Two uprights carry the rails of a lifting column, and each needs a foot that joins it to a ground steel plate, 19.5 mm thick. Distances are measured back from the column's axis. The upright is a bar 70 mm wide, from 164.5 to 180 mm; its front face carries the rail and is ground after welding. Behind it stands an 8 mm web, reaching to 360 mm, flush with one long edge of the bar. One M12 bolt at 345 mm goes on through the plate into the frame below. With the robot arm stretched out, one upright sees 705 Nm fore and aft, or 5.1 kN straight up. It must return to the same place after removal. Production takes 300 a year.

The rail face must be ground over its full length, so nothing may stand proud of it. The sole therefore ends 1.5 mm behind that face and the wheel runs out freely.

It is S235 bright flat bar, 70 mm wide like the upright, sawn to 194 mm. After welding, the underside is ground square to the rail face, which leaves 15.5 mm.

Two more M12 screws stand at 200 and 270 mm. The first leaves room for a 9 mm weld fillet behind the bar. With the bolt at 345, the sole tips about its front edge, and the rearmost screw takes about 2.9 kN from 705 Nm. Pushed backward, it tips about its rear edge, and the screw at 200 takes 3.3 kN. If the 5.1 kN pulls straight up at the bar alone, that screw takes 4.5 kN. Even that is light for M12.

Screws in 13.5 mm holes don't locate anything. Two reamed 8 mm dowel holes do, 100 mm apart lengthwise and 15 mm to either side of the middle.

CAD program (CadQuery, mm):

```python
"""Mast sole. Nothing of an upright stands proud of the seat's face, so the wheel runs out at both ends. The underside is ground square to that face."""

import cadquery as cq

CLEAR = {3: 3.4, 4: 4.5, 5: 5.5, 6: 6.6, 8: 9, 10: 11, 12: 13.5}
CROSS_X = (-770, -345, 125)
COLUMN = 200
SADDLE = (340, 200, 19.5)
GUIDE_H = 45
SEAT = (70, 15.5)
WEB = (180, 70, 8)
SEAT_X = -COLUMN / 2 - SADDLE[2] - GUIDE_H
SOLE_BACK, SOLE_SCREW_X, SOLE_DOWELS = 1.5, (-200, -270), ((-222, 15), (-322, -15))  # an upright's sole, of the same bar, ends this far behind the seat's face

SEAT_REAR = SEAT_X - SEAT[1]

x0, x1 = SEAT_REAR - WEB[0], SEAT_X - SOLE_BACK
t = SEAT[1]

result = (
    cq.Workplane("XY", origin=(x0, 0, 0))
    .box(x1 - x0, SEAT[0], t, centered=(False, True, False))
    .faces(">Z")
    .workplane(origin=(0, 0, 0))
    .pushPoints([(x, 0) for x in (*SOLE_SCREW_X, CROSS_X[1])])
    .hole(CLEAR[12])
    .faces(">Z")
    .workplane(origin=(0, 0, 0))
    .pushPoints(SOLE_DOWELS)
    .hole(8)
)
```
